A hollow shaft links motor and gear in a robot joint. Along its axis, in mm:

- Two 6805 bearings (25 × 37 × 7), from z -59.5 to -52.5 and from z -25.5 to -18.5.
- The gear's wave generator, 28 bore, pressed on from z -51 to -42.
- A lip seal for a 30 shaft, its lip near z -34.5, keeping grease off the motor.
- A loose spacer from z -18.5 to 4, then the motor's hub, which is pressed on and reaches to z 27. The spacer has a 24.16 bore, the hub 24.
- A 20 diameter tube runs through the middle at a different speed and must not touch.

The shaft goes in from the -z end, with the seal already in place. It turns at up to 3,030 rpm and carries 2.4 N m, with 120 N of thrust either way. 12,000 a year.

The lip runs at π × 0.030 × 50.5 = 4.8 m/s and wants a hard land; bearings and press fits want close seats. So I take 42CrMo4, turned from drawn tube, induction-hardened on the seal land only, and ground. The land has 4.5 mm of wall; under the motor's hub the hardening would go right through and warp the shaft.

A 21 mm bore leaves 0.5 mm round the inner tube. The thinnest wall is then 1.5 mm, under the motor's hub, where 2.4 N m gives only about 2 MPa of shear. Space sets the sizes here, not strength.

The 30 mm seal land is the largest diameter, and the shaft steps down from it both ways, so every part slides on from its own end. The step at z -42 stops the wave generator. A 1.1 mm shoulder at z -25.5 carries thrust into the rear bearing. In front of that shoulder a 20° cone opens the seal's lip as the shaft goes in. Wave generator and hub each have 0.03 mm of interference. The whole shaft is 83.5 mm long.

The part in FreeCAD (millimetres):

```python
"""Large input shaft."""

import FreeCAD as App
import Part
from FreeCAD import Vector
from math import hypot, radians, tan


class Sizes:
    """A table of named sizes that several pieces share."""


LEAD_IN = 0.4
PRESS = 0.03  # interference on the diameter, between faces held to IT6
DRAFT = 1
PLATE_OVER_PIN = 11
READER_PAD = 0.5
RING, READ_GAP = 2, 0.5  # encoder rings
READER = (11, 17, 2.5)
ABUTMENT, SEAL_LEAD = 1.1, 20  # shoulder behind an inner ring, and the angle of the cone that opens the lip seal
LARGE = Sizes()
LARGE.gear_face, LARGE.spline = -52, 10  # gear unit, size 25
LARGE.bearing = (25, 37, 7)
LARGE.seal = (30, 40, 7)
LARGE.cam_d = 28
LARGE.lip = -18.5
LARGE.shaft_bore_d = 21
LARGE.pin_top = 19.5
LARGE.plate_z = LARGE.pin_top + PLATE_OVER_PIN
LARGE.motor_ring_z = LARGE.plate_z - READER_PAD - READER[2] - READ_GAP - RING
LARGE.front_bearing_z = LARGE.gear_face - 0.5 - LARGE.bearing[2]
LARGE.rear_bearing_z = LARGE.lip - LARGE.bearing[2]


def lean(height, angle=DRAFT):
    return height * tan(radians(angle))


def outline(points):
    """A closed polygon, a half section (r, z) to revolve."""
    corners = [Vector(r, 0, z) for r, z in points]
    return Part.Face(Part.makePolygon(corners + corners[:1]))


def broken(points):
    """A half section whose corners (r, z, c) are chamfered by c."""
    done = []
    for before, p, after in zip(points[-1:] + points[:-1], points, points[1:] + points[:1]):
        if len(p) == 2:
            done.append(p)
            continue
        for q in (before, after):
            share = p[2] / hypot(q[0] - p[0], q[1] - p[1])
            done.append((p[0] + (q[0] - p[0]) * share, p[1] + (q[1] - p[1]) * share))
    return done


def input_shaft_section(j):
    bore, journal, seal, cam, hub = j.shaft_bore_d / 2, j.bearing[0] / 2 + 0.004, j.seal[0] / 2, (j.cam_d + PRESS) / 2, hub_bore(j) + PRESS / 2
    front, rear, cam_end, abutment = j.front_bearing_z, j.rear_bearing_z, j.gear_face + j.spline, j.bearing[0] / 2 + ABUTMENT
    return broken([(bore, front), (journal, front, LEAD_IN), (journal, front + j.bearing[2]), (cam, front + j.bearing[2], 0.3), (cam, cam_end), (seal, cam_end),
                   (seal, rear - lean(seal - abutment, 90 - SEAL_LEAD)), (abutment, rear), (journal, rear), (journal, j.lip - 0.3, 0.2),
                   (hub, j.lip - 0.3), (hub, j.motor_ring_z - 1, LEAD_IN), (bore, j.motor_ring_z - 1)])


def hub_bore(j):
    return j.bearing[0] / 2 - 0.5


j = LARGE
section = input_shaft_section(j)

result = outline(section).revolve(Vector(0, 0, 0), Vector(0, 0, 1), 360)
Part.show(result)
```
